One input gear shall serve two drives of our robot, waist and elbow, so we need 600 a year. Datum is the motor's mounting face.

The motor shaft is 22 mm across and ends at 55 mm, with a 6 x 6 x 25 key from 11 to 36 mm and an M6 thread in its end. At 9 mm the shaft has a shoulder 25 mm across for the gear to seat on; nothing may sit below that. The way into the reducer is a 38 mm bore. Inside, two gears of module 1 and 20° stand opposite each other, 10 mm wide, from 107 to 117 mm. The waist's have 48 teeth on 36 mm centres, the elbow's 36 teeth on 30 mm centres. The gear's body may reach to 120 mm; beyond that a 30 mm recess leaves room for a screw head.

Peak motor torque is 26 N m, reversing. It runs in grease at up to about 3,050 rpm.

Both centre distances give the same answer: 24 teeth of module 1. At 26 N m the teeth carry 26 / 0.012 = 2.2 kN, shared by two gears. By Lewis that is 1,080 / (10 × 1 × 0.34), or about 320 MPa at the root, reversing. So the steel is 16MnCr5, case-hardened and ground after hobbing.

The gear is one long piece. A sleeve 36 mm across slips through the 38 mm bore and over the shaft, with the keyway cut in its wall. From 63 mm on the body is 26 mm across and runs to 117.5 mm. The teeth start at 106 mm, so they cover the mating gears at both ends. Before them a neck of 21 mm, 16 mm long, lets the hob run out.

A 6.6 mm hole along the axis takes a long M6 screw, which clamps the gear to the shaft. The key carries the torque.

The model, in build123d:

```python
"""Pinion 24."""

import math
from collections import namedtuple
from functools import cache
from build123d import *

LEAD_IN, RING_LEAD_IN = 0.8, 0.5  # chamfer at the mouth of every seat, and under an O-ring
PITCH = {3: 0.5, 4: 0.7, 5: 0.8, 6: 1, 8: 1.25, 10: 1.5, 12: 1.75}
CLEAR = {3: 3.4, 4: 4.5, 5: 5.5, 6: 6.6, 8: 9, 10: 11, 12: 13.5}
POINT, TWIST_POINT = math.tan(math.radians(20)), math.tan(math.radians(31))  # the cones of a 140 degree carbide drill and a 118 degree twist drill
Motor = namedtuple("Motor", "label square notch flange body cap cap_d pilot pilot_h pcd screw shaft shaft_l key end_screw grams")
Reducer = namedtuple("Reducer", "label ratio seat od spigot body pcd count screw flange back front out carrier bore out_screw out_r spread dowel dowel_r dowel_at pinion spur gear_w grams")
MODULE = 1
BACKLASH = 0.08
SERVO = Motor("AC servo motor 130 frame, 200 V, 1.5 kW, 9.5 N m at 1500 rpm, 3500 rpm top, 24 V brake of 12 N m, oil seal, thermal protector, 17 bit absolute encoder", 130, 22, 12, 142, 59, 82, 110, 6, 145, 8, 22, 55, (6, 25, 3.5), 6, 9000)
J1_GEAR = Reducer("cycloidal reducer size 80, 81 to 1, 784 N m", 81, 70, 190, 160, 160, 175, 16, 8, 20, 24, 44, 50, 140, 38, 12, 52, 26, (10, 30), 56, (-52, 52), 24, 48, 10, 9300)
WAY = {"+X": (1, 0, 0), "-X": (-1, 0, 0), "+Y": (0, 1, 0), "-Y": (0, -1, 0), "+Z": (0, 0, 1), "-Z": (0, 0, -1)}
Round = namedtuple("Round", "x y r")


def polar(r, angle, centre=(0, 0)):
    return centre[0] + r * math.cos(math.radians(angle)), centre[1] + r * math.sin(math.radians(angle))


def point(side, level, at):
    return {"X": (level, *at), "Y": (at[0], level, at[1]), "Z": (*at, level)}[side[1]]


def facing(side, level, at=(0, 0)):
    """A plane that looks to that side."""
    return Plane(point(side, level, at), x_dir=(0, 1, 0) if side[1] == "X" else (1, 0, 0), z_dir=WAY[side])


def level_of(side, level, out):
    """The level that lies so far out from another."""
    return level + out * (1 if side[0] == "+" else -1)


def outline(*stops):
    """A face whose rim runs anticlockwise past corners (x, y) or (x, y, radius), and round the outside of circles Round(x, y, r)."""
    sizes = [s.r if isinstance(s, Round) else 0 for s in stops]
    runs = []
    for k, stop in enumerate(stops):
        nxt = (k + 1) % len(stops)
        a, b = Vector(*stop[:2]), Vector(*stops[nxt][:2])
        way = (b - a).normalized().rotate(Axis.Z, math.degrees(math.asin((sizes[k] - sizes[nxt]) / (b - a).length)))
        right = Vector(way.Y, -way.X)
        runs.append([a + right * sizes[k], b + right * sizes[nxt], way])
    for k, stop in enumerate(stops):
        if len(stop) == 3 and not sizes[k]:
            back = stop[2] * math.tan(math.radians(runs[k - 1][2].get_angle(runs[k][2])) / 2)
            runs[k - 1][1] -= runs[k - 1][2] * back
            runs[k][0] += runs[k][2] * back
    edges = []
    for (_, last, way), (a, b, _) in zip(runs[-1:] + runs[:-1], runs):
        if (a - last).length > 1e-6:
            edges.append(Edge.make_tangent_arc(last, way, a))
        edges.append(Edge.make_line(a, b))
    face = Face(Wire(edges))
    return face if face.normal_at().Z > 0 else -face


def panel(u0, u1, v0, v1, r=0):
    return outline(*[(u, v, r) if r else (u, v) for u, v in ((u0, v0), (u1, v0), (u1, v1), (u0, v1))])


def disc(r, at=(0, 0)):
    return Face(Wire.make_circle(r, Plane((*at, 0))))


def slab(face, axis, start, end, draft=0, edge=0):
    """A face, drawn in the other two axes, extruded along an axis; it narrows by the draft, and its far edge may be rounded."""
    way = Vector(0, 0, abs(end - start))
    solid = Solid.extrude_taper(face, way, draft) if draft else Solid.extrude(face, way)
    if edge:
        solid = solid.fillet(edge, solid.faces().sort_by(Axis.Z)[-1].edges())
    if (end > start) == (axis == "Y"):
        solid = solid.mirror(Plane.XY)
    return facing("-Y" if axis == "Y" else "+" + axis, start).location * solid


def spun(section, axis="Z", at=(0, 0)):
    """A section of (radius, level) corners revolved about an axis."""
    return facing("+" + axis, 0, at).location * Solid.revolve(Plane.XZ * outline(*section), 360, Axis.Z)


def rod(r, axis, start, end, at=(0, 0)):
    return Solid.make_cylinder(r, abs(end - start), facing("+" + axis, min(start, end), at))


def tube(bore, outside, start, end):
    return spun([(bore / 2, start), (outside / 2, start), (outside / 2, end), (bore / 2, end)])


def tap_drill(cut):
    return round(cut.size - (cut.pitch or PITCH[cut.size]) + 0.01, 1)


def drilled_depth(cut):
    """A blind tapped or reamed hole is drilled on past its end."""
    return cut.depth + (2.5 * (cut.pitch or PITCH[cut.size]) if cut.kind == "tap" else 0.6 * (cut.kind == "ream"))


def cutter(cut):
    """What one machined feature takes away, with its mouth on z = 0."""
    if cut.kind in ("face", "back face") and isinstance(cut.size, tuple):
        length, width, angle = cut.size
        return slab(panel(-length / 2, length / 2, -width / 2, width / 2, 10), "Z", 0, cut.depth).rotate(Axis.Z, angle)
    r, deep, over = cut.size / 2, drilled_depth(cut), 0.5
    if cut.kind in ("face", "back face"):
        return tube(cut.cored - 2, cut.size, 0, cut.depth) if cut.cored else rod(r, "Z", 0, cut.depth)
    if cut.kind == "step":
        return tube(cut.size, cut.size + 40, -deep, over)
    if cut.kind == "seat":
        return spun([(0, -deep), (r, -deep), (r, -LEAD_IN), (r + LEAD_IN, 0), (0, 0)])
    if cut.kind == "chamfer":
        return spun([(0, -deep), (r, -deep), (r + deep, 0), (0, 0)])
    if cut.kind in ("ring", "back ring"):
        bore = cut.cored / 2
        return spun([(0, -deep - RING_LEAD_IN), (bore, -deep - RING_LEAD_IN), (bore + RING_LEAD_IN, -deep), (r, -deep), (r, 0), (0, 0)])
    if cut.kind in ("drill", "twist drill"):
        return spun([(0, -deep - r * (POINT if cut.kind == "drill" else TWIST_POINT)), (r, -deep), (r, over), (0, over)])
    if cut.kind in ("tap", "ream"):
        core = tap_drill(cut) / 2 if cut.kind == "tap" else r - 0.1
        return spun([(0, -deep - core * POINT), (core, -deep), (core, -cut.depth), (r, -cut.depth), (r, over), (0, over)])
    return rod(r, "Z", -deep, 0 if cut.kind in ("pocket", "groove") else over)


def places(cut, out=0):
    """Where each hole of a feature lies, so far out from its mouth."""
    return [cut.turn * facing(cut.side, level_of(cut.side, cut.level, out), at).location for at in cut.at]


def machine(*lots):
    for cuts in filter(None, lots):
        add([place * cutter(cut) for cut in cuts.values() for place in places(cut)], mode=Mode.SUBTRACT)


Turned = namedtuple("Turned", "start outside inside", defaults=((),))
EDGE_BREAK = 0.5


def contour(start, steps, inside=False):
    """The corners (radius, z) of a run of steps, with every edge that stands out broken, and a taper up to a press seat."""
    sign, corners = (-1 if inside else 1), []
    for k, (d, end) in enumerate(steps):
        for z, way, other in ((start, 1, steps[k - 1][0] if k else None), (end, -1, steps[k + 1][0] if k + 1 < len(steps) else None)):
            broken = d > 12 * inside and (other is None or other and sign * (d - other) > 3)
            edge = [(d / 2 - sign * EDGE_BREAK, z), (d / 2, z + way * EDGE_BREAK)][::way] if broken else [(d / 2, z)]
            corners += [(d / 2, z + way)] if other and 0 < other - d < 0.2 else edge
        start = end
    return corners


def turned(shape, cuts=None):
    end = shape.outside[-1][1]
    with BuildPart() as piece:
        add(spun([(0, shape.start), *contour(shape.start, shape.outside), (0, end)]))
        run, start = [], shape.start
        bore = contour(shape.start, shape.inside, True)
        for r, z in bore + [(0, end)]:
            if r:
                run.append((r, z))
            elif run:
                add(spun([(0, run[0][1]), *run, (0, run[-1][1])]), mode=Mode.SUBTRACT)
                run = []
        machine(cuts)
    return piece.part


HOB_ROOM, PRESSURE_ANGLE = 16, 20
Pinion = namedtuple("Pinion", "blank teeth teeth_from relief keyway")


def shaft_shoulder(motor):
    return motor.pilot_h + 3


def key_middle(motor):
    return shaft_shoulder(motor) + 2 + motor.key[1] / 2


def pinion_sizes(motor, gear):
    """A sleeve on the motor's shaft, a shank, a neck for the hob, and the teeth."""
    end, tip = gear.seat + gear.out - 2.5, MODULE * (gear.pinion + 2)
    teeth_from, (key_w, key_l, key_depth) = end - gear.gear_w - 1.5, motor.key
    keyway_r, keyway_end = motor.shaft / 2 + key_w - key_depth + 0.3, key_middle(motor) + key_l / 2 + 0.5
    blank = Turned(shaft_shoulder(motor), [(gear.bore - 2, motor.shaft_l + 8), (tip, end)], [(motor.shaft, motor.shaft_l + 3), (CLEAR[motor.end_screw], end)])
    return Pinion(blank, gear.pinion, teeth_from, (2 * keyway_r + 0.6, keyway_end, keyway_end + 4), (key_w, keyway_r))


def gear_outline(teeth):
    """Involute teeth, the first on +x."""
    pitch_r = MODULE * teeth / 2
    base_r, tip_r, root_r = pitch_r * math.cos(math.radians(PRESSURE_ANGLE)), pitch_r + MODULE, pitch_r - 1.25 * MODULE
    involute = lambda r: math.degrees(math.tan(a := math.acos(min(base_r / r, 1))) - a)
    half = lambda r: 90 / teeth - math.degrees(BACKLASH / 2 / pitch_r) + involute(pitch_r) - involute(r)
    low, edges = max(base_r, root_r), []
    for k in range(teeth):
        at = lambda r, way, n=k: polar(r, 360 * n / teeth + way * half(r))
        flanks = [[at(r, way) for r in (low, pitch_r, tip_r)] for way in (-1, 1)]
        edges += [Edge.make_three_point_arc(*flanks[0]), Edge.make_line(flanks[0][2], flanks[1][2]), Edge.make_three_point_arc(*flanks[1][::-1])]
        gap = [flanks[1][0], *([at(root_r, 1), at(root_r, -1, k + 1)] if low > root_r else []), at(low, -1, k + 1)]
        edges += [Edge.make_line(a, b) for a, b in zip(gap, gap[1:])]
    return Face(Wire(edges))


@cache
def make_pinion(motor, gear):
    sizes = pinion_sizes(motor, gear)
    tip, end = sizes.blank.outside[-1]
    (key_w, keyway_r), (relief_d, relief_from, relief_to) = sizes.keyway, sizes.relief
    with BuildPart() as pinion:
        add(turned(sizes.blank))
        add(tube(tip - 5 * MODULE, tip + 2, sizes.teeth_from - HOB_ROOM, sizes.teeth_from), mode=Mode.SUBTRACT)
        add(slab(disc(tip) - gear_outline(sizes.teeth), "Z", sizes.teeth_from - 1, end + 1), mode=Mode.SUBTRACT)
        add(rod(relief_d / 2, "Z", relief_from, relief_to), mode=Mode.SUBTRACT)
        add(slab(panel(0, keyway_r, -key_w / 2, key_w / 2), "Z", 0, relief_from + 1), mode=Mode.SUBTRACT)
    return pinion.part


result = make_pinion(SERVO, J1_GEAR)
```
